A hollow grip, 392 mm long, is the push handle of a hospital cart, and a piece beneath it must tie it to two posts and take a 200 N push anywhere along the grip, even if the grip itself gives no help. From the middle of the grip's underside, which is flat for about 24 mm across, the posts' tops are 20 mm fore and aft by 15 mm across, centred 45 mm to each side, with M6 threads 12 mm deep that sit 1 mm forward; the grip has M5 threads, 5 mm deep, on its centre line at 65 and 160 mm to each side. Hands and disinfectant reach it daily; 150 a year are needed.

A straight flat bar does the job, so it is sawn from 6 mm thick aluminium 6061-T6, drilled and painted, because disinfectant stains and pits bare aluminium. It is as long as the grip, 392 mm, and about as wide as the flat underside.

- **Strength:** the worst push is at one end, 151 mm from the post's screw: 200 × 0.151 = 30 N m. The bar lies flat, so its 25 mm width resists this. At the countersunk hole the stress is about 54 MPa, far below the alloy's yield.
- **Width:** the rail is 25 mm wide, because flat bar is stocked at that width. At 26 mm it would have to be cut down from a wider bar, and the stress at the hole would fall only to about 50 MPa.
- **Edges:** left square, they would be sharp to the hands that curl round them. Every outer edge is rounded by 1 mm before the rail is painted, which leaves 23 mm of flat for the posts' 20 mm tops.
- **Post screws:** two M6 holes, countersunk from above, because the grip must lie flat over them. They sit 1 mm forward, in line with the posts' threads.
- **Grip screws:** four M5 holes, countersunk from below, so that fingers curling under the handle meet no heads.

The order follows from this: rail to posts first, then the grip from below.

The part in CadQuery (millimetres):

```python
"""Handle rail. The origin is the middle of its underside, on the posts' tops; the grip lies on it at z = 6, and forward is -x."""

import cadquery as cq

HANDLE_HALF = 196
HANDLE_POST_Y = 45

CLEAR = {2.5: 2.9, 3: 3.4, 4: 4.5, 5: 5.5, 6: 6.6, 8: 9}
SINK = 2.24  # ISO 10642 head over thread diameter

RAIL_W, RAIL_T, RAIL_EDGE, GRIP_SCREWS = 25, 6, 1, [(0, y) for y in (-160, -65, 65, 160)]

rail = (
    cq.Workplane("XY")
    .box(RAIL_W, 2 * HANDLE_HALF, RAIL_T, centered=(True, True, False))
    .edges()
    .fillet(RAIL_EDGE)  # hands curl round them
    .faces(">Z")
    .workplane(origin=(0, 0, RAIL_T))
    .pushPoints([(-1, s * HANDLE_POST_Y) for s in (-1, 1)])
    .cskHole(CLEAR[6], SINK * 6, 90)
    .faces("<Z")
    .workplane(origin=(0, 0, 0))
    .pushPoints(GRIP_SCREWS)
    .cskHole(CLEAR[5], SINK * 5, 90)
)

result = rail
```
